- Two of these hold a wheel's outer bearing block parallel to the inner drive plate, and in line with it.
- Datum: the plate's outer face. The block's inner face lies 55 mm from it, parallel.
- Both faces have bored seats, 12 H7 and 3 mm deep, facing each other on one axis.
- An M5 × 16 screw comes through each seat's floor. Its length beyond the floor is 10 mm on the plate's side and 12 mm on the block's.
- Load: screw clamp, and 125 N of thrust with the robot's weight on one wheel's side. Knocks come on top.
- Eight a year, all alike.

Length and square ends matter most here, and a lathe gives both. The post is turned from 6061-T6 bar to 61 mm: 55 between the faces plus 3 in each seat. The seats' floors, not the screws, then set the distance.

The diameter is 11.96 mm. Its 0.04 mm of play in the seat lets the post go in by hand and still places the block. Chamfers of 0.5 mm lead it in.

Both ends are tapped M5, 14 mm deep, so the longer screw has 2 mm to spare and the post fits either way round. The thrust of 125 N on some 93 mm² beside the thread is 1.3 MPa, which leaves a wide margin for knocks.

The model, in CadQuery:

```python
"""Block post. Z = 0 is its end on the floor of the plate's seat, 3 mm inside the plate's outer face; Z points to the block."""

import cadquery as cq

BODY_W = 400
SHEET = 3  # the body's outer wall
WALL_X = BODY_W / 2 - SHEET
PITCH = {3: 0.5, 4: 0.7, 5: 0.8, 6: 1, 8: 1.25, 10: 1.5, 12: 1.75}
TAP_RUNOUT = 3
LEAD_IN = 0.5
POST_SEAT, POST_SINK, POST_PLAY = 12, 3, 0.04  # the frame's posts stand in bored seats, H7
POST_D = POST_SEAT - POST_PLAY
PLATE = 12  # thickness of the drive plate, which the names below call rail
RAIL_SCREW_X = 125
RAIL_X = RAIL_SCREW_X - PLATE / 2
WALL_SHIM_T = 1
BLOCK_X = WALL_X - WALL_SHIM_T
BLOCK_FLANGE_T = 10
BLOCK_POST_TAP = 14
BLOCK_POST_X = RAIL_X + PLATE - POST_SINK
BLOCK_POST_L = BLOCK_X - BLOCK_FLANGE_T + POST_SINK - BLOCK_POST_X


def tapped_hole(body, face, m, depth):
    return (
        body.faces(face)
        .workplane(origin=(0, 0, 0))
        .cboreHole(round(m - PITCH[m], 1), m, depth, depth + TAP_RUNOUT)
    )


post = (
    cq.Workplane("XY")
    .circle(POST_D / 2)
    .extrude(BLOCK_POST_L)
    .edges("%CIRCLE")
    .chamfer(LEAD_IN)
)
for end in ("<Z", ">Z"):
    post = tapped_hole(post, end, 5, BLOCK_POST_TAP)

result = post
```
